- Closes the rear end of a small servo motor and shields its position sensor from touch and knocks.
- Datum: the housing's flat rear face at 0; heights run rearward, x and y from the shaft axis.
- A turned spigot, 54.2 mm across and 3.5 mm high, stands on that face.
- Fixed sensor parts lie within 51 mm diameter and rise to 15.0 mm. A screw head turns on the axis at up to 5,000 rpm and rises to 15.2 mm.
- The housing offers four M2 threads, 5 mm deep, at (±26.7, ±16.9).
- Stay inside a 60 mm square and 30 mm of height.
- No load but handling. Air inside reaches about 110 °C; no sealing is asked for. The material must not feed a flame.
- Yearly need: 6,000.

A light, electrically insulating cap with no load suits a moulding. PBT-GF30 V0 keeps its shape at 110 °C and does not feed a flame.

The cap is a round cup of 58.6 mm with 2 mm walls. Its bore is 54.6 mm at the rim and slips over the spigot, which centres it. Inside it is 16 mm deep, so the turning screw head has 0.8 mm of air. Both walls have 1° of draft, and the core pulls straight out.

The threads lie 31.6 mm from the axis, outside the cup. A 58.8 × 39.8 mm plate, 4 mm thick, therefore gives the cup four ears with 2.3 mm holes. The M2 heads stand just clear of the cup's wall. A thinner tab, 27.4 mm wide, covers the housing's end above and below.

CAD program (build123d, mm):

```python
"""Cover."""

import functools
import math
from build123d import *

COVER_L = 18
EDGE_R = 1.5
DRAFT = 1
COVER_D, COVER_WALL, COVER_R, COVER_DRAFT = 58.6, 2, 2.8, 1
EAR_W, EAR_H, EAR_T, TAB_W, TAB_T = 58.8, 39.8, 4, 27.4, 1.2
EAR_X = 26.7
EAR_Y = 16.9
EAR_HOLE = 2.3


def slope(length, degrees):
    return length * math.tan(math.radians(degrees))


def polar(radius, degrees):
    return radius * math.cos(math.radians(degrees)), radius * math.sin(math.radians(degrees))


def turned(points, degrees):
    c, s = polar(1, degrees)
    return [(x * c - y * s, x * s + y * c, *r) for x, y, *r in points]


def fourfold(quarter):
    """A closed outline from its upper right quarter."""
    half = quarter + [(-x, y, *r) for x, y, *r in reversed(quarter)]
    return half + turned(half, 180)


def shape(points, plane=Plane.XY):
    """A sketch through corners (x, y) or (x, y, radius)."""
    with BuildSketch(plane) as sketch:
        Polygon(*[p[:2] for p in points], align=None)
        for x, y, *radius in points:
            if radius:
                fillet(sketch.vertices().sort_by_distance((x, y, 0))[0], radius[0])
    return sketch.sketch


def section(points):
    """Half a section (radius, z), to be revolved."""
    return shape(points, Plane.XZ)


EAR_PLACES = fourfold([(EAR_X, EAR_Y)])


def from_rear(z, places):
    return [Location((x, y, z)) for x, y in places]


def cover_room(wall=COVER_WALL):
    inner = COVER_D / 2 - wall
    return section([(0, 0), (inner, 0), (inner - slope(COVER_L - wall, COVER_DRAFT), COVER_L - wall, COVER_R - wall), (0, COVER_L - wall)])


@functools.cache
def make_cover():
    with BuildPart() as cover:
        revolve(cover_room(0), Axis.Z)
        with BuildSketch():
            RectangleRounded(EAR_W, EAR_H, EDGE_R)
        extrude(amount=EAR_T, taper=DRAFT)
        with BuildSketch():
            RectangleRounded(TAB_W, EAR_W, 1)
        extrude(amount=TAB_T)
        revolve(cover_room(), Axis.Z, mode=Mode.SUBTRACT)
        with Locations(*from_rear(EAR_T, EAR_PLACES)):
            Hole(EAR_HOLE / 2, EAR_T)
    return cover.part


result = make_cover()
```
